Two of a quadcopter's four rotors turn clockwise, seen from above, and need this propeller.

- It sits on an M6 stud, on a flat seat 12 mm across, and is clamped from above by a 12 mm washer and a nut. The hub may be 6.5 to 9 mm thick.
- Neighbouring rotor axes are 318 mm apart, with equal propellers in the same plane. Keep at least 50 mm between discs.
- Hover takes 2.5 to 2.9 N a rotor and should cost as little power as possible.
- Full throttle on a full battery: 9.7 N at about 9,400 rpm, with at most 0.15 N m from the motor.
- It hits grass and ground often, and is sold as a cheap spare.
- 10,000 a year for new aircraft.

Low hover power asks for a large disc. 248 mm leaves 70 mm to the next one. Two blades and a hub in one PA6-GF30 moulding make a cheap spare that is stiff, yet survives grass better than a brittle material would.

The pitch is 114 mm from 30 mm radius outward, flattening into the hub. Whether it stays within 0.15 N m at full throttle has to be measured. Seen from above, the blade is 25 mm wide at 50 mm radius and narrows to the tip. Thickness falls from 4.3 mm at the root to 1.1 mm, which keeps the mass inboard.

One blade weighs about 5.3 g, centred 56 mm out. At 9,400 rpm (984 rad/s) it pulls 0.0053 x 0.056 x 984² = 290 N, and over 39 mm² at the root that is 7.4 MPa. Thrust bends the root more than that: half of 9.7 N, centred about 80 mm out, acts 69 mm beyond the root section at 11 mm radius, which gives 4.85 x 69 = 335 N mm. With a section modulus of about 18 mm³ that is 19 MPa. Together they make about 26 MPa, against a strength of about 100 MPa for PA6-GF30 that has taken up moisture.

Both edges are 0.7 mm blunt so that the mould fills. The hub is 14 mm across and 8.5 thick, drafted from its middle, with a 6.1 mm bore.

The model, in CadQuery:

```python
"""Clockwise propeller."""

import math
import cadquery as cq

DRAFT = 1
PROP_D, PROP_PITCH, HUB_D, HUB_H, PROP_BORE = 248, 114, 14, 8.5, 6.1
BLADE_LAND = 0.7  # both edges are blunt so that they fill
BLADE = [  # radius, leading edge, trailing edge, thickness
    (4, 4.6, -4.6, 4.4), (11, 6.5, -5.6, 4.3), (20, 8.7, -6, 3.7), (30, 10.3, -9.2, 3.1), (40, 11.4, -12.3, 2.8), (50, 11.9, -13.1, 2.6),
    (60, 11.9, -12.7, 2.4), (70, 11.6, -11.6, 2.2), (80, 10.9, -10.1, 2), (90, 9.9, -8.4, 1.8), (100, 8.6, -6.6, 1.6), (110, 6.8, -4.9, 1.4),
    (117, 5.2, -3.9, 1.3), (121.5, 3.6, -3.1, 1.2), (PROP_D / 2, 1.4, -2.2, 1.1)]


def tan(degrees):
    return math.tan(math.radians(degrees))


def blade_slope(radius):
    """Rise of the chord per mm across the blade: true pitch outside, flattening into the hub."""
    return PROP_PITCH / (2 * math.pi * max(radius, 30)) * min(1, (radius + 4) / 22)


def blade_section(radius, lead, trail, thick):
    belly = 0.15 + 0.35 * max(0, 1 - radius / 40)  # the share of the thickness below the chord

    def point(share, side):
        swell = 2.6 * math.sqrt(share) * (1 - share) * (thick - BLADE_LAND)
        y = lead + share * (trail - lead)
        return cq.Vector(radius, y, blade_slope(radius) * (y - (lead + trail) / 2) + side * (BLADE_LAND / 2 + swell * (1 - belly if side > 0 else belly)))

    shares = (0, 0.08, 0.2, 0.4, 0.6, 0.8, 1)
    upper, lower = ([point(share, side) for share in shares] for side in (1, -1))
    return cq.Wire.assembleEdges([
        cq.Edge.makeSpline(upper, parameters=shares),
        cq.Edge.makeLine(upper[-1], lower[-1]),
        cq.Edge.makeSpline(lower, parameters=shares),
        cq.Edge.makeLine(lower[0], upper[0]),
    ])


def make_anticlockwise_propeller():
    blade = cq.Workplane(obj=cq.Solid.makeLoft([blade_section(*row) for row in BLADE]))
    end_r = HUB_D / 2 - HUB_H / 2 * tan(DRAFT)
    hub = (
        cq.Workplane("YZ")
        .polyline([
            (PROP_BORE / 2, -HUB_H / 2), (end_r, -HUB_H / 2), (HUB_D / 2, 0),
            (end_r, HUB_H / 2), (PROP_BORE / 2, HUB_H / 2),
        ])
        .close()
        .revolve(360, (0, 0, 0), (0, 1, 0))
    )
    return hub.union(blade).union(blade.rotate((0, 0, 0), (0, 0, 1), 180))


def make_clockwise_propeller():
    return make_anticlockwise_propeller().mirror("XZ")


result = make_clockwise_propeller()
```
